In a pool robot a cloth filter bag wraps round the motor unit, and the pump's suction draws the cloth inward. Design the piece that holds the cloth off the unit and lets 16 m³/h through.

Datum: the middle of the frame, at the plane of its two screw seats, in mm. The seats are at (±141, 0), face down, and take 3.5 screws from below. The cloth lies flat below at z -5.9 and stands upright at y ±61.5, up to z 71. The motor unit's belly, 150 x 74, reaches down to z -0.5. Its flange, 291 x 112, has ribs down to z 14.5. Pillars at (±141, ±47) leave 272 between them lengthways. It goes in from below, after the unit. Chlorinated water. 20,000 a year.

The cloth needs support on three sides, so the screen is a long tray with tall sides. PP is cheap, tough in thin bars and unharmed by the little chlorine in a pool; it is injection moulded, with a slide for the windows of each long side.

The floor, 268 x 120 mm and 2 thick, fits between cloth and belly, with 1.4 mm below it and 2 above. The long sides rise to z 93, past the cloth's top, and lean out slightly for draft. The ends are only 10 mm high, because the unit's flange is longer than the tray.

Windows are 7.4 mm wide with 2.6 mm bars: 175 in the floor, 12.9 long, and 75 in each side, 24 tall. Together they open 0.043 m², so 4.4 l/s passes at 0.1 m/s and costs hardly any suction. Two tabs reach out to the screw seats.

The model, in build123d:

```python
"""Screen. The screw seats' plane, z = 0 in the brief, is at z = 45 here."""

import math
from build123d import *

fine_draft = 0.6
clear_d = {2.9: 3.2, 3.5: 3.9, 4.2: 4.6}
waist_z = 45
screen_boss_x = 141
screen_size, screen_z, screen_top_z, screen_t, screen_pitch = (268, 120), 40.5, 138, 2, 10


def slope(degrees):
    return math.tan(math.radians(degrees))


def outline(*points):
    """A face through the corners (x, y); a third number rounds that corner."""
    face = Face(Wire.make_polygon([p[:2] for p in points]))
    for x, y, r in (p for p in points if len(p) == 3 and p[2] > 0):
        face = face.fillet_2d(r, [face.vertices().sort_by_distance((x, y, 0))[0]])
    return face


def rect(w, l, r=0):
    return outline(*[(sx * w / 2, sy * l / 2, r) for sx, sy in ((1, 1), (-1, 1), (-1, -1), (1, -1))])


def between(*faces):
    return Solid.make_loft([f.outer_wire() for f in faces], ruled=True)


def slab(w, l, start, end, r=0, taper=0, at=(0, 0), plane=Plane.XY):
    """A block, w x l at start, that narrows by its taper toward end."""
    step = abs(end - start) * slope(taper)
    far = rect(w - 2 * step, l - 2 * step, r and max(r - step, 0.3))
    return between(plane * Pos(*at, start) * rect(w, l, r), plane * Pos(*at, end) * far)


def corners(x, y):
    return [(sx * x, sy * y) for sx in ((1, -1) if x else (1,)) for sy in ((1, -1) if y else (1,))]


def screen_body(depth):
    return slab(screen_size[0] - 2 * depth, screen_size[1] - 2 * depth, screen_z + depth, screen_top_z + depth, 5 - depth, -fine_draft)


def screen_ends():
    """The ends are low, under the motor unit's flange."""
    return slab(screen_size[0] + 20, screen_size[1] - 5.5, screen_z + 10, screen_top_z + 3, 0, -fine_draft)


with BuildPart() as screen:
    add(screen_body(0))
    add(screen_body(screen_t), mode=Mode.SUBTRACT)
    add(screen_ends(), mode=Mode.SUBTRACT)
    with BuildSketch(Plane.XY.offset(waist_z - 2)):
        with Locations(*corners(screen_boss_x - 2, 0)):
            RectangleRounded(13, 14, 3)
        with Locations(*corners(screen_boss_x, 0)):
            Circle(clear_d[3.5] / 2, mode=Mode.SUBTRACT)
    extrude(amount=2)
    with BuildSketch(Plane.XY.offset(screen_z)):
        with GridLocations(screen_pitch, 15.5, 25, 7):
            Rectangle(screen_pitch - 2.6, 12.9)
    extrude(amount=screen_t, mode=Mode.SUBTRACT)
    with BuildSketch(Plane.XZ):
        with Locations((0, (screen_z + 12 + screen_top_z - 2) / 2)):
            with GridLocations(screen_pitch, 27, 25, 3):
                Rectangle(screen_pitch - 2.6, 24)
    extrude(amount=screen_size[1], both=True, mode=Mode.SUBTRACT)

result = screen.part
```
